The left coarse-focus knob of a microscope is a plastic shell, and it needs a metal core that ties it to the drive tube. Zero is the end face of the fixed bush that the core runs against; measure outwards along the axis.

- The tube is 6.96 mm across and runs right through. It has a flat 3 mm from its axis, centred 4.5 mm out.
- The knob's web lies on the core at 9 mm. It has three 3.3 mm holes on a 17 mm radius, 120° apart, and its cavity is 54.5 mm across.
- A 3 mm stop pin must stand 2.6 mm inwards from zero, on a 14 mm radius, to meet a fixed pin.

Design for 1 N m, either at the tube or against the stop pin. The core is hidden and dry once assembled. Quantity is 4,000 a year.

Bush and knob web leave exactly 9 mm, so this is a 9 mm thick disc with a 7 mm bore. I make it 44 mm across. That puts 5 mm of metal outside the knob-screw circle and stays well inside the 54.5 mm cavity.

An M4 thread runs radially from the rim into the bore, for a set screw on the tube's flat. It is tightened before the knob covers it. It lies midway between two of the three M3 knob threads, so the holes don't meet.

The stop pin sits in a reamed 3 mm hole on the 14 mm radius. At 1 N m it takes 1,000 / 14 = 71 N, which aluminium holds easily over the pin's seated length.

The disc is turned from 6061 bar, then drilled and tapped. Nobody sees or touches it, so it stays bare.

The part in CadQuery (millimetres):

```python
"""Knob hub. Z points outwards along the axis; the bush's end face, the brief's zero, is at Z = 36 (HUB_IN)."""

import cadquery as cq

MODULE = 0.5
PITCH = {3: 0.5}

SMALL = 12
LARGE = 44
GEAR_SPAN = MODULE * (SMALL + LARGE) / 2
HUB_IN = 36
HUB_OUT = 45
HUB_D = 44
TUBE_D = 7
KNOB_TAP = 3
KNOB_TAP_DEPTH = 5.8
PIN_D = 3
HUB_ANGLE = 120
HUB_TAP = 4

# Hub ring with the seat of the pin
hub = (
    cq.Workplane("XY", origin=(0, 0, HUB_IN))
    .circle(HUB_D / 2)
    .circle(TUBE_D / 2)
    .extrude(HUB_OUT - HUB_IN)
    .copyWorkplane(cq.Workplane("XY", origin=(0, 0, HUB_OUT)))
    .moveTo(GEAR_SPAN, 0)
    .hole(PIN_D)
)

# Tapped holes for the knob: thread, core and drill point
core_d = KNOB_TAP - PITCH[KNOB_TAP]
core_depth = KNOB_TAP_DEPTH + 3 * PITCH[KNOB_TAP]
knob_tap = (
    cq.Workplane("XZ")
    .polyline([
        (0, 1),
        (KNOB_TAP / 2, 1),
        (KNOB_TAP / 2, -KNOB_TAP_DEPTH),
        (core_d / 2, -KNOB_TAP_DEPTH),
        (core_d / 2, -core_depth),
        (0, -core_depth - 0.3 * core_d),
    ])
    .close()
    .revolve(360, (0, 0, 0), (0, 1, 0))
    .val()
)
knob_taps = (
    cq.Workplane("XY", origin=(0, 0, HUB_OUT))
    .polarArray(17, 60, 360, 3)
    .eachpoint(lambda loc: knob_tap.moved(loc))
)

# Radial tapped hole, from the rim into the bore
hub_tap = (
    cq.Workplane("YZ", origin=(0, 0, (HUB_IN + HUB_OUT) / 2))
    .circle(HUB_TAP / 2)
    .extrude(HUB_D / 2 + 1)
    .rotate((0, 0, 0), (0, 0, 1), HUB_ANGLE)
)

result = hub.cut(knob_taps).cut(hub_tap)
```
